This cover closes a micro servo's gear chamber, steadies the upper ends of two shafts and carries the whole servo, and the gears must stay visible. From the middle of its seat, which is also the mounting face (z up, y along, mm), it stands on a 22.8 × 12.2 rim with lips out to y ±10.3 and x ±4.6, takes 1.0 screws rising to z 5.0 at x ±4.8, y ±10.2, and hangs from 2 mm screws at y ±14. At y 5.3 a 4.9 journal turns above a collar at z 9.7 and below an arm at 11.8, with wheels of 10.0 up to z 2.6 and 9.8 from 5.4 to 9.6; at y -0.7 a 1.0 pin ends at z 10.8, carries 9.7 wheels up to 5.1 and a 3.8 pinion up to 9.6, and pushes sideways with about 25 N at stall; at y -6.3 the motor below sends up a 2.3 pinion to z 2.2; 200,000 a year.

Clear ABS, injection moulded, shows the gears and forms chamber, bearings and tabs in one shot. The core makes both bearing bores, so they stay true to each other.

A 10 mm wheel in a 12.2 mm case leaves little wall. The sides are 1.4 mm and are scalloped to 0.86 mm only beside the wheels. A 12 mm tower covers the output wheel, and a 6 mm lobe covers the pinion with about 0.9 mm of wall.

The journal runs in a 4.98 mm bore, 1 mm long. The pin sits in a 1.03 mm bore, where 25 N on about 0.75 mm² gives 33 MPa. A boss round that bore stops the pinion after 0.2 mm of end play.

The tabs are 2.6 mm thick, pocketed 1.2 mm from below round a 4.3 mm boss at each hole, and blend into the end walls. Pilot holes of 0.85 mm let the screws cut their own thread.

CAD program (build123d, mm):

```python
"""Top cover. The gear chamber, with the tower that bears the output, the lobe over the gear pin and both mounting tabs."""

import math
from build123d import *

CASE_L, CASE_W, CASE_R = 23.0, 12.4, 0.5
WALL, DRAFT, EDGE_R = 1.0, 0.5, 0.25
BOTTOM_H, MIDDLE_H, TOP_H, TOWER_H = 5.3, 10.6, 6.8, 4.1
DECK_Z = BOTTOM_H + MIDDLE_H
SLOPE = math.tan(math.radians(DRAFT))
DECK_L, DECK_W = CASE_L - 2 * MIDDLE_H * SLOPE, CASE_W - 2 * MIDDLE_H * SLOPE
PILOT_PLAY, LEAD_IN = 0.1, 0.3
OUTPUT_Y, PIN_TO_OUTPUT, MOTOR_TO_PIN = 5.3, 6.0, 5.6
PIN_Y = OUTPUT_Y - PIN_TO_OUTPUT
MOTOR_Y = PIN_Y - MOTOR_TO_PIN
PIN_D = 1.0
SEAT_PLAY = 0.03
END_PLAY = 0.2
SCREW_X, SCREW_Y = 4.8, 10.2
SCREW_HOLE_D, SCREW_PILOT_D, SCREW_PILOT_DEPTH = 1.1, 0.85, 5.6
COLUMN_R = 1.7
TOP_SIDE_WALL, GEAR_ROOM_D = 1.4, 10.5
TOWER_D, TOWER_ROOM_D = 12.0, 10.2
LOBE_D, LOBE_ROOM_D = 6.0, 4.15
LOBE_BOSS_D = 2.0
CEILING_STEP, CEILING_STEP_D, CEILING_STEP_Y = 0.1, 10.2, -3.8
EJECTOR_D, EJECTOR_H, EJECTOR_PITCH, TAB_EJECTOR_D, TAB_EJECTOR_PITCH = 2.0, 0.05, 5.0, 1.4, 7.2
TAB_SPAN, TAB_W, TAB_T, TAB_R, TAB_BLEND_R = 32.7, 12.0, 2.6, 0.6, 0.5
TAB_HOLE_PITCH, TAB_HOLE_D, TAB_SLOT_W = 28.0, 2.1, 1.2  # mounting holes of the 9 g servo class, for 2 mm screws
TAB_RIM, TAB_POCKET_L, TAB_POCKET_DEPTH, TAB_BOSS_D = 1.1, 3.2, 1.2, 4.3
PIN_BOSS_H = 0.2
MOTOR_D = 10.0
FIRST_FACE = 0.8
SECOND_FACE = 1.2
THIRD_FACE = 2.15
OUTPUT_FACE = 4.15
WHEEL_GAP = END_PLAY + 0.15  # from each wheel up to the next
BORE_CHAMFER = 0.2
FIRST_Z = DECK_Z + PIN_BOSS_H
SECOND_Z = FIRST_Z + FIRST_FACE + WHEEL_GAP
THIRD_Z = SECOND_Z + SECOND_FACE + WHEEL_GAP
OUTPUT_Z = THIRD_Z + THIRD_FACE + WHEEL_GAP
STACK_TOP_Z = OUTPUT_Z + OUTPUT_FACE
TOWER_Z = DECK_Z + TOP_H + TOWER_H
LOBE_BOSS_Z = STACK_TOP_Z + END_PLAY
JOURNAL_D = 4.9
JOURNAL_PLAY = 0.08
ON_BASE = (Align.CENTER, Align.CENTER, Align.MIN)
HANGING = (Align.CENTER, Align.CENTER, Align.MAX)
SIDES = (-1, 1)
SCREWS = [(a * SCREW_X, b * SCREW_Y) for b in SIDES for a in SIDES]


def level(z):
    return Plane.XY.offset(z)


def edges_at(builder, z):
    """The edges that lie flat at that height."""
    return builder.edges().filter_by(Plane.XY).filter_by_position(Axis.Z, z - 0.001, z + 0.001)


def bore_tool(diameter, depth):
    """What a bore takes away, from its mouth at z = 0 upward, with its lead-in."""
    r = diameter / 2
    with BuildPart() as tool:
        with BuildSketch(Plane.XZ):
            Polygon((0, 0), (r + BORE_CHAMFER, 0), (r, BORE_CHAMFER), (r, depth), (0, depth), align=None)
        revolve(axis=Axis.Z)
    return tool.part


def column_outline():
    """The four screw columns, reaching into the walls. They are hollowed round the motor's axis like the columns of the case below; the motor's can ends beneath this cover."""
    with BuildSketch() as columns:
        with Locations(*SCREWS):
            Circle(COLUMN_R)
        Rectangle(CASE_W - WALL, CASE_L - WALL, mode=Mode.INTERSECT)
        with Locations((0, MOTOR_Y)):
            Circle(MOTOR_D / 2 + PILOT_PLAY, mode=Mode.SUBTRACT)
    return columns.sketch


room_h, tower_top = TOP_H - WALL - CEILING_STEP, TOP_H + TOWER_H
pocket_y, blend_y = TAB_SPAN / 2 - TAB_RIM - TAB_POCKET_L / 2, DECK_L / 2 - TOP_H * SLOPE + TAB_BLEND_R
with BuildPart() as cover:
    with BuildSketch():
        RectangleRounded(DECK_W, DECK_L, CASE_R)
    extrude(amount=TOP_H, taper=DRAFT)
    fillet(cover.edges().group_by(Axis.Z)[-1], EDGE_R)

    # Tower and lobe
    with BuildPart() as tower:
        for y, d in ((OUTPUT_Y, TOWER_D), (PIN_Y, LOBE_D)):
            with Locations((0, y, room_h)):
                Cone(d / 2, d / 2 - (tower_top - room_h) * SLOPE, tower_top - room_h, align=ON_BASE, rotation=(0, 0, 90 if d == LOBE_D else -90))
        fillet(tower.edges().group_by(Axis.Z)[-1], EDGE_R)

    # Tabs, pocketed from below round a boss at each hole
    with BuildPart() as tabs:
        with BuildSketch():
            RectangleRounded(TAB_W, TAB_SPAN, TAB_R)
        extrude(amount=TAB_T, taper=DRAFT)
        fillet(tabs.edges().group_by(Axis.Z)[-1], EDGE_R)
    with BuildSketch(Plane.YZ):  # the blends from the tabs into the end walls
        with Locations((0, TAB_T)):
            Rectangle(2 * blend_y, TAB_BLEND_R, align=(Align.CENTER, Align.MIN))
        with Locations((0, TAB_T + TAB_BLEND_R)), GridLocations(2 * blend_y, 0, 2, 1):
            Circle(TAB_BLEND_R, mode=Mode.SUBTRACT)
    extrude(amount=TAB_W / 2 - CASE_R, both=True)
    with BuildSketch():
        with GridLocations(0, 2 * pocket_y, 1, 2):
            RectangleRounded(TAB_W - 2 * TAB_RIM, TAB_POCKET_L, EDGE_R)
        with GridLocations(0, TAB_HOLE_PITCH, 1, 2):
            Circle(TAB_BOSS_D / 2, mode=Mode.SUBTRACT)
            Rectangle(TAB_BOSS_D - TAB_RIM, 2 * TAB_BOSS_D, mode=Mode.SUBTRACT)
    extrude(amount=TAB_POCKET_DEPTH, taper=DRAFT, mode=Mode.SUBTRACT)
    with Locations((0, 0, TAB_POCKET_DEPTH)), GridLocations(TAB_EJECTOR_PITCH, 2 * pocket_y, 2, 2):
        Cylinder(TAB_EJECTOR_D / 2, EJECTOR_H, align=HANGING)
    with BuildSketch():
        with GridLocations(0, TAB_HOLE_PITCH, 1, 2):
            Circle(TAB_HOLE_D / 2)
        with GridLocations(0, TAB_HOLE_PITCH + TAB_BOSS_D, 1, 2):
            Rectangle(TAB_SLOT_W, TAB_BOSS_D)
    extrude(amount=TAB_T, mode=Mode.SUBTRACT)

    # Gear chamber: walls and screw columns are scalloped beside the wheels, and the ceiling steps up over them
    with BuildSketch():
        Rectangle(DECK_W - 2 * TOP_SIDE_WALL, DECK_L - 2 * WALL)
    extrude(amount=room_h, taper=DRAFT, mode=Mode.SUBTRACT)
    fillet(edges_at(cover, room_h), EDGE_R)
    extrude(level(room_h) * column_outline(), room_h, dir=(0, 0, -1), taper=DRAFT)
    with Locations((0, PIN_Y), (0, OUTPUT_Y)):
        Cone(GEAR_ROOM_D / 2, GEAR_ROOM_D / 2 - room_h * SLOPE, room_h, align=ON_BASE, rotation=(0, 0, 90), mode=Mode.SUBTRACT)
    with BuildSketch(level(room_h)):
        with Locations((0, PIN_Y)):
            Circle(CEILING_STEP_D / 2)
        with Locations((0, CEILING_STEP_Y)):
            Rectangle(CASE_W, CASE_L, align=(Align.CENTER, Align.MAX), mode=Mode.SUBTRACT)
    extrude(amount=CEILING_STEP, mode=Mode.SUBTRACT)
    for y, d in ((OUTPUT_Y, TOWER_ROOM_D), (PIN_Y, LOBE_ROOM_D)):
        with Locations((0, y, room_h)):
            Cone(d / 2, d / 2 - (TOWER_H + CEILING_STEP) * SLOPE, TOWER_H + CEILING_STEP, align=ON_BASE, rotation=(0, 0, 90 if d == LOBE_ROOM_D else -90), mode=Mode.SUBTRACT)
    with Locations((0, MOTOR_Y - EJECTOR_D / 4, room_h)), GridLocations(EJECTOR_PITCH, 0, 2, 1):
        Cylinder(EJECTOR_D / 2, EJECTOR_H, align=HANGING)

    # Pilot holes in the screw columns
    with Locations(*SCREWS):
        Cone(SCREW_PILOT_D / 2, SCREW_PILOT_D / 2 - SCREW_PILOT_DEPTH * SLOPE, SCREW_PILOT_DEPTH, align=ON_BASE, mode=Mode.SUBTRACT)
        Cone(SCREW_HOLE_D / 2, SCREW_PILOT_D / 4, 2 * LEAD_IN, align=ON_BASE, mode=Mode.SUBTRACT)

    # Bearing bore of the output; bore of the gear pin, through a boss that the third gear runs against
    with Locations((0, OUTPUT_Y, tower_top - WALL)):
        add(bore_tool(JOURNAL_D + JOURNAL_PLAY, WALL), mode=Mode.SUBTRACT)
    with Locations((0, PIN_Y, LOBE_BOSS_Z - DECK_Z)):
        Cylinder(LOBE_BOSS_D / 2, WALL, align=ON_BASE)
        add(bore_tool(PIN_D + SEAT_PLAY, TOWER_Z - LOBE_BOSS_Z), mode=Mode.SUBTRACT)

result = cover.part
```
